Design the bracket that carries a small tilting camera and its servo inside a drone's nose. The datum is the middle of the tilt axis: x along the axis, y aft, z up.
- Hull: two screw bosses at x ±10, y 40, with their tops at z -6, for 2.9 mm screws from above.
- Camera drum: 30.5 mm over its end bosses and 15.2 mm in radius, with a lens whose rim sweeps a radius of 17.1 mm as it tilts through 90 degrees, from 8 below straight ahead to 8 aft of straight down. It goes in from the front and turns on two flanged ball bearings, 6 mm outside.
- Servo: its output is parallel to x at y 22.2, z 12.8, and drives the drum by gears 25.6 mm apart. The body is 22.8 x 12.2 mm and stands upright. The ears' undersides lie at x -1.2, with 2 mm screw holes at z 4.2 and 32.
- Loads: a camera and drum of about 20 g, and 0.18 N m when the servo stalls.
- Dry, inside a sealed hull; 2,000 a year.

Gears need a true centre distance, so one part holds both the bearings and the servo. The loads are small and the place is dry, so moulded ABS will do.

A 2.5 mm deck lies on the two bosses and stops 1.5 mm behind the drum's body. From it two cheeks, 1.9 mm thick, reach forward on either side of the drum. Their bearing seats are reamed in line to 5.95 mm after moulding, for a light press fit. The cheeks are thin enough to spring a little when the pivot screws clamp the bearings' inner rings.

The servo stands in a window in a 3.3 mm wall, open toward the drum. Its ears rest on two bosses 3 mm long, which give the screws more depth than the wall alone. A small hole in the deck lets the mould reach under the lower boss. A slide forms the rest of the servo's seat.

The model, in OpenSCAD:

```openscad
// Gimbal bracket. A deck with two cheeks for the drum and a wall for the servo, in the hull's frame, where the middle of the tilt axis lies at TILT_AT.

$fn = 96;
eps = 0.01;

SIDES = [-1, 1];
DRAFT = 0.6;
SHUT_OFF = 3;
CLEAR = 3.2;
TILT_AT = [0, -217, -20];
DRUM_R = 15.2;
DRUM_HALF = 11;
MODULE = 0.8;
DRUM_TEETH = 36;
PINION_TEETH = 28;
SERVO_RISE = 30;
CHEEK_X = 15.25;
CHEEK_T = 1.9;
DECK_Z = -26;
DECK_T = 2.5;
DECK_SCREWS = [for (side = SIDES) [side * 10, -177]];
SERVO_L = 22.8;
SERVO_W = 12.2;
SERVO_AXIS = 6.1;
SERVO_EARS = 32.3;
SERVO_HOLES = 27.8;
SERVO_HOLE = 2;
SPLINE_TOP = 13.8;
SERVO_PAD = 3;  // the camera servo's ears stand on bosses
SERVO_MID = SERVO_AXIS - SERVO_L / 2;
GEAR_X = DRUM_HALF + 0.3;
GEAR_APART = MODULE * (DRUM_TEETH + PINION_TEETH) / 2;
PINION_AT = [GEAR_X + 1.3, TILT_AT[1] + GEAR_APART * cos(SERVO_RISE), TILT_AT[2] + GEAR_APART * sin(SERVO_RISE)];  // top of the servo's spline
SERVO_WALL_X = PINION_AT[0] - SPLINE_TOP;
BEARING_SEAT = 5.95;

bored = true;

y = TILT_AT[1];
z = TILT_AT[2];
top = DECK_Z + DECK_T;
front = y + DRUM_R + 1.5;
back = DECK_SCREWS[0][1] + 5;
middle = PINION_AT[2] - SERVO_MID;

// A block on a centred base, whose four sides lean inwards by the taper.
module tapered_block(width, length, height, taper) {
    inset = 2 * height * tan(taper);
    linear_extrude(height, scale = [1 - inset / width, 1 - inset / length])
        square([width, length], center = true);
}

// The camera servo's window and screw holes in the bracket's wall.
module servo_openings() {
    translate([SERVO_WALL_X - 5 - SERVO_PAD, PINION_AT[1], middle])
        rotate([90, 0, 90])
            linear_extrude(6 + SERVO_PAD) {
                translate([-1, 0])
                    square([SERVO_W + 2.5, SERVO_L + 0.5], center = true);
                for (side = SIDES)
                    translate([0, side * SERVO_HOLES / 2])
                        circle(0.4 * SERVO_HOLE);
            }
}

// A hole in the deck, through which the mould reaches under the servo's bosses.
module boss_window() {
    width = SERVO_PAD + 0.9;
    flare = 2 * eps * tan(SHUT_OFF);
    translate([SERVO_WALL_X - SERVO_PAD + width / 2, PINION_AT[1], DECK_Z - eps])
        tapered_block(width + flare, 5.8 + flare, z + 0.5 - DECK_Z + 2 * eps, SHUT_OFF);
}

module cheek() {
    lean = (z - DECK_Z) * tan(DRAFT);
    intersection() {
        rotate([90, 0, 90])
            linear_extrude(CHEEK_X + 4) {
                polygon([
                    [y - 6.1, DECK_Z], [back - 2, DECK_Z], [back - 10, z],
                    [y + 13, z], [y + 4, z + 4.4], [y - 5.95, z]
                ]);
                translate([y, z])
                    circle(5.9);
            }
        rotate([90, 0, 0])
            linear_extrude(-y + 10)
                polygon([
                    [CHEEK_X, DECK_Z], [CHEEK_X + CHEEK_T + lean, DECK_Z],
                    [CHEEK_X + CHEEK_T - lean, z + 6], [CHEEK_X + 2 * lean, z + 6]
                ]);
    }
}

module deck() {
    translate([0, 0, DECK_Z])
        linear_extrude(DECK_T)
            difference() {
                translate([-CHEEK_X - 1, front])
                    square([2 * CHEEK_X + 2, back - front]);
                for (at = DECK_SCREWS)
                    translate(at)
                        circle(CLEAR / 2);
            }
}

module servo_wall() {
    difference() {
        translate([SERVO_WALL_X - SERVO_PAD - 3.3 + 4.3 / 2, front + 18 / 2, top - eps])
            tapered_block(4.3, 18, middle + SERVO_EARS / 2 + 1 - top + eps, DRAFT);
        translate([SERVO_WALL_X - SERVO_PAD, front, z + 0.5])
            cube([2, 20, 50]);
    }
    // bosses for the servo's ears
    for (side = SIDES)
        translate([SERVO_WALL_X, PINION_AT[1], middle + side * SERVO_HOLES / 2])
            rotate([0, -90, 0])
                cylinder(h = SERVO_PAD + eps, r1 = 2.1, r2 = 2.1 + (SERVO_PAD + eps) * tan(1));
}

difference() {
    union() {
        deck();
        cheek();
        mirror([1, 0, 0])
            cheek();
        servo_wall();
    }
    servo_openings();
    boss_window();
    if (bored)
        translate(TILT_AT)
            rotate([0, 90, 0])
                cylinder(h = 50, r = BEARING_SEAT / 2, center = true);
}
```
